This is the outer shell of a forklift's left support leg; a load wheel runs inside it. X is measured left from the truck's centre plane, y forward from the bulkhead, z from the floor.

- Rear end meets the steel bulkhead at y = 0 and stays fixed to it; the leg ends at y = 1,395.
- A steel track channel, x 389 to 439 and z 82 to 235, lies beneath the shell's top and is permanently joined to it.
- Wheel: 230 mm diameter, x 442 to 542, axle at y 1,090, z 115. The tyre's edges are bevelled, 8 mm across the width and 10 mm in radius. The axle's 50 mm head sits in the shell, in line with a seat in the track.
- Wheel load 25 kN; the shell takes about half.
- A safety scanner, 80 mm square, centred at y 1,285 and x 560, looks sideways from z 132 to 172. Its housing starts at z 82, on a 4 mm plate that reaches out through the side wall.
- Outside no further than x = 565; ground clearance at least 40 mm.
- Needed: 120 a year.

The shell has to cover the wheel from above and support the outer end of its axle. One bent angle does both: 12 mm S355, 168 mm wide on top and 202 mm high at the side, with a 32 mm outside radius.

Its height follows from the wheel. The underside of the top lies at 235 mm, on the track and 5 mm above the tyre. The side wall's inner face is at x = 545, 3 mm from the tyre, and its lower edge clears the floor by 45 mm. In the bend, with its 20 mm inside radius, the tyre's bevelled edge passes 2.3 mm from the steel.

The axle head puts about 12.5 kN into a 50 × 12 mm seat, which is 21 MPa. Bending and welding would shift a finished hole, so the seat is cut 4 mm undersize in the blank, and bored to 50 mm in line with the track's seat after the track is welded on.

From y = 1,230 to the tip the side wall is cut away between z 75 and 178. The scanner stands in this opening and sees along the flank.

The model, in CadQuery:

```python
"""Left leg. Here x is negative on the left, the bulkhead's front face lies at y = 490, and z is measured from the floor."""

import cadquery as cq

BULK_Y, BULK_T = 470, 20
BAY_Y = BULK_Y + BULK_T
LEG_X, LEG_T, LEG_LOW, LEG_TOP, LEG_TIP = 557, 12, 45, 247, 1885
BEND_R = 32
ROLLER_D = 110
ROLLER_PLAY = 1
RAIL_T = 16
RAIL_W = ROLLER_D + ROLLER_PLAY + 2 * RAIL_T
TRACK_X, STRIP_T = 389, 10
TRACK_W = RAIL_W + STRIP_T
TRACK_MID = LEG_TOP - LEG_T - TRACK_W / 2
NOSE_Z = TRACK_MID - TRACK_W / 2
NOSE_T = 4
AXLE_Y = 1580
LOAD_WHEEL = 230
AXLE_HEAD = 50

leg = (
    cq.Workplane("XZ", origin=(0, BAY_Y, 0))
    .moveTo(-LEG_X, LEG_LOW)
    .lineTo(-LEG_X, LEG_TOP - BEND_R)
    .tangentArcPoint((-LEG_X + BEND_R, LEG_TOP), relative=False)
    .lineTo(-TRACK_X, LEG_TOP)
    .lineTo(-TRACK_X, LEG_TOP - LEG_T)
    .lineTo(-LEG_X + BEND_R, LEG_TOP - LEG_T)
    .tangentArcPoint((-LEG_X + LEG_T, LEG_TOP - BEND_R), relative=False)
    .lineTo(-LEG_X + LEG_T, LEG_LOW)
    .close()
    .extrude(-(LEG_TIP - BAY_Y))
)

side = cq.Workplane("YZ", origin=(-LEG_X, 0, 0))
axle_hole = side.moveTo(AXLE_Y, LOAD_WHEEL / 2).circle(AXLE_HEAD / 2).extrude(LEG_T)

slot_low = NOSE_Z - NOSE_T - 3
slot = (
    side.moveTo(1720, slot_low)
    .rect(LEG_TIP + 20 - 1720, 178 - slot_low, centered=False)
    .extrude(LEG_T)
    .edges("|X")
    .fillet(10)
)

result = leg.cut(axle_hole).cut(slot)
```
